A gantry's pinion rolls along a rack at up to 940 mm/s, and a finger must not be drawn in. One guard travels on each side of the pinion, its outer face 39 mm from the teeth; a guide block rides on the rail 12 mm farther out.

- Datum: x = 0 at the rack's middle, z = 0 at the table's face.
- It hangs from a plate at z = 71, between two leg plates at x = -45 and 65. The guide block's seat, milled 2 mm deep into the plate from x = 11 to 61, runs on over the guard.
- It passes over fixed parts without touching:
  - beam under the base strip, x -37 to 63 at the lower rack and -43 to 57 at the upper, top at 5
  - base strip, x -18 to 52, top at 17
  - rack, x -12 to 12, top at 41
  - riser with ledge, x 12 to 52, top at 37
  - rail, x 25.5 to 48.5, top at 55
- Gaps small enough to keep a finger out.
- 24 a year.

What matters is the gap, so the guard is a flat plate whose lower edge copies the section it passes. It keeps 4 mm above the rack and the rail and at the outer sides: narrow for a finger, and still room for the errors of a welded bridge. Above the riser's ledge the notch for the rail starts at x = 21.5, which leaves 4 mm beside the rail and 4 mm over the ledge. A notch that spanned the ledge too, from x = 15.5, would leave a pocket 10 mm wide beside the rail and let a finger in: ISO 13857 wants 80 mm behind a slot that wide, and the teeth are 39 mm away, with only the guide block in front.

Laser cutting gives the stepped edge in one pass from 3 mm S235, and nothing needs bending. The blank is 108 mm wide, 1 mm clear of each leg plate, and reaches from z = 71 down to z = 10, 5 mm above the beam, so its two limbs overlap the sides of the base strip. Above the rail a 12 mm bridge of metal joins them. The straight top edge is left plain for welding to the plate above. It meets the plate from x = -44 to 11 and from 61 to 64; between them the seat leaves 2 mm. Those 58 mm are ample for a guard of under 100 g, but it is welded on only after the seat is milled, or it would stand in the cutter's way.

The model, in CadQuery:

```python
"""Finger guard. Hangs from the plate above, beside the pinion, and clears base strip, rack, riser and rail; x = 0 is the middle of the rack. It is drawn lying flat: y here is the brief's z, and z is the guard's thickness."""

import cadquery as cq

TABLE_W = 1300
MID = TABLE_W / 2
TABLE_T = 90
BEAM_TUBE = (100, 100, 5)
CLEAT_T = 5
SEAT_Z = -TABLE_T - CLEAT_T
BEAM_FACE = SEAT_Z + BEAM_TUBE[1]
PAD_W = 70
PAD_T = 10
CHOCK_T = 2
RISER_W = 40
RISER_T = 16
LEDGE = (10, 4)
SEAT = 2
PAD_Z = BEAM_FACE + PAD_T + CHOCK_T
RAIL_Z = PAD_Z + RISER_T
RAIL_25 = (23, 22, 7, 11, 9)
BLOCK_25 = (84, 48, 40, 35, 35, 6, 8)
RACK_W = 24
RACK_Y, RAIL_BESIDE = (-125, 1405), 37
RISER_BESIDE = (RACK_W + RISER_W) / 2
BRIDGE_L = 1640
BRIDGE_END = MID - BRIDGE_L / 2
LEG_GAP = 110
TRUCK_Z = RAIL_Z + BLOCK_25[2] - SEAT
WEB_BOTTOM = 10
FINGER_T = 3
FINGER_GAP = 4
RACK_IN_LEG = RACK_Y[0] - BRIDGE_END
PAD_BESIDE = RISER_BESIDE + (RISER_W - PAD_W) / 2

profile = [(PAD_BESIDE, PAD_W, PAD_Z), (0, RACK_W, PAD_Z + RACK_W), (RISER_BESIDE, RISER_W, RAIL_Z + LEDGE[1]), (RAIL_BESIDE, RAIL_25[0], RAIL_Z + RAIL_25[1])]  # middle, wide, top
part = (
    cq.Workplane("XY")
    .box(LEG_GAP - 2, TRUCK_Z - WEB_BOTTOM, FINGER_T, centered=(True, False, True))
    .translate((LEG_GAP / 2 - RACK_IN_LEG, WEB_BOTTOM, 0))
)
for middle, wide, top in profile:
    part = part.cut(
        cq.Workplane("XY")
        .box(wide + 2 * FINGER_GAP, top + FINGER_GAP, FINGER_T, centered=(True, False, True))
        .translate((middle, 0, 0))
    )

result = part
```
